Each driven wheel of a 260 kg indoor robot hangs on a sprung swinging arm; please design that arm. Datum is the wheel axle, x to the rear, y up.

- The gearbox has a 70 mm pilot, and four M6 screws on an 84 mm circle at 45°, which reach 12 mm into the arm.
- The pivot is a flanged bush, 22 mm outside, at (75, −40). Its body is 20.9 mm long beyond the flange and must stand proud at the far end.
- A spring seat of 34 mm, with an M6 thread in its underside, rests at (−72, −38). The spring presses down with 140 N on the level, 200 N at full rise. There a fixed guide inside the spring meets the seat and ends the rise, so the arm must also carry the wheel's load on this seat.
- A fixed 10 mm shoulder screw stands 31 mm above the pivot. It must stop the arm after 11° of drop and leave 10.5° of rise free.

The gearbox reacts up to 60 N m. Everything passes through an arch 228 mm wide. Make 100 a year, left and right alike.

All interfaces lie in one plane, so a flat plate does the job: 20 mm 6061, laser-cut, with the three large bores finished in one set-up to keep pivot and axle parallel. At 20 mm the bush stands 0.9 mm proud. The plate works either way round for left and right. It is 185 mm long, well inside the arch.

The drop stop costs no extra piece. A 24 mm hole surrounds the fixed screw, with its centre turned 2° about the pivot. Its rim meets the screw at 11° of drop, while the rise stays free. Between this hole and the pivot bore 8 mm of metal remain.

The tail under the spring is 14 mm high. At its root, 28 mm from the spring, 200 N gives 200 × 28 / (20 × 14² / 6) = 9 MPa. The stop at full rise asks more: with half the robot on one wheel, 1275 N, the seat takes 1275 × 75 / 147 = 650 N, spring included, and the root 28 MPa. 6061-T6 yields at about 240 MPa. The seat's screw head is sunk 7 mm from below. The gearbox torque puts 60 / (4 × 0.042) = 360 N on each M6. Anodising protects the plate.

The part in FreeCAD (millimetres):

```python
"""Rocker. Built about the wheel's axle, y upward. The rim of the hole above the pivot meets the drop screw at full drop, so the spring stays captive."""

import math
import FreeCAD as App
import Part
from FreeCAD import Vector

CLEARANCE = {2: 2.4, 2.5: 2.9, 3: 3.4, 4: 4.5, 5: 5.5, 6: 6.6, 8: 9, 10: 11, 12: 13.5}
HEAD = {2: 3.8, 2.5: 4.5, 3: 5.5, 4: 7, 5: 8.5, 6: 10, 8: 13, 10: 16}
ROCKER_T = 20
PIVOT_X = 75
PIVOT_Z = -40
PIVOT_BOSS = 19
SPRING_X = -72
TAIL_TOP = -38
TAIL_LOW = -52
ROCKER_RANGE = [-10.97, 10.51]  # the wheel drops 15 and rises 13
DROP_SCREW = (10, 8, 13, 16, 7)
BUSH_D = 22
DROP_ARM = 31
DROP_HOLE = 24
SPRING_D = 34
GEARBOX_D = 70
GEARBOX_BOLTS = 42


def corners(points):
    """Each corner of a closed outline: its place, the ways to its two neighbours, and its radius."""
    for before, (u, v, radius), after in zip(points[-1:] + points[:-1], points, points[1:] + points[:1]):
        here = Vector(u, v, 0)
        back = (Vector(before[0], before[1], 0) - here).normalize()
        on = (Vector(after[0], after[1], 0) - here).normalize()
        yield here, back, on, radius


def outline(points):
    """A flat outline through (u, v, corner radius)."""
    arcs = []
    for here, back, on, radius in corners(points):
        half = back.getAngle(on) / 2
        middle = here + (back + on).normalize() * (radius / math.sin(half) - radius)
        arcs.append((here + back * (radius / math.tan(half)), middle, here + on * (radius / math.tan(half))))
    edges = []
    for (start, middle, end), following in zip(arcs, arcs[1:] + arcs[:1]):
        edges.append(Part.Arc(start, middle, end).toShape())
        edges.append(Part.LineSegment(end, following[0]).toShape())
    return Part.Face(Part.Wire(edges))


def circle(radius, count, z=0):
    angles = [math.radians(180 / count + 360 * k / count) for k in range(count)]
    return [Vector(radius * math.cos(a), radius * math.sin(a), z) for a in angles]


def bored(places, diameter, depth):
    return [Part.makeCylinder(diameter / 2, depth, at, Vector(0, 0, -1)) for at in places]


def counterbored(at, way, thread, depth, above):
    r, head = CLEARANCE[thread] / 2, math.ceil(HEAD[thread] * 2 + 1) / 4
    return [Part.makeCylinder(r, depth, at, way * -1), Part.makeCylinder(head, above, at, way)]


FREE_SWING = 2 * math.degrees(math.asin((DROP_HOLE - DROP_SCREW[0]) / 4 / DROP_ARM))
swing = math.radians(FREE_SWING + ROCKER_RANGE[0])

nose, chin, tail, face = PIVOT_X + PIVOT_BOSS + 1, PIVOT_Z - PIVOT_BOSS, SPRING_X - SPRING_D / 2 - 1, ROCKER_T / 2
DROP_HOLE_AT = Vector(PIVOT_X - DROP_ARM * math.sin(swing), PIVOT_Z + DROP_ARM * math.cos(swing), face)

profile = outline([(nose, chin, PIVOT_BOSS), (nose, 12, 20), (30, 46, 20), (-44, 46, 26), (-44, TAIL_TOP, 8), (tail, TAIL_TOP, 2), (tail, TAIL_LOW, 4), (20, TAIL_LOW, 40), (50, chin, 40)])
profile.translate(Vector(0, 0, -face))
rocker = profile.extrude(Vector(0, 0, ROCKER_T))

holes = bored([Vector(0, 0, face)], GEARBOX_D, ROCKER_T)
holes += bored([Vector(PIVOT_X, PIVOT_Z, face)], BUSH_D, ROCKER_T)
holes += bored([DROP_HOLE_AT], DROP_HOLE, ROCKER_T)
holes += bored(circle(GEARBOX_BOLTS, 4, face), 6, ROCKER_T)
holes += counterbored(Vector(SPRING_X, TAIL_LOW + 7, 0), Vector(0, -1, 0), 6, TAIL_TOP - TAIL_LOW - 7, 7)
for hole in holes:
    rocker = rocker.cut(hole)

result = rocker
Part.show(result)
```
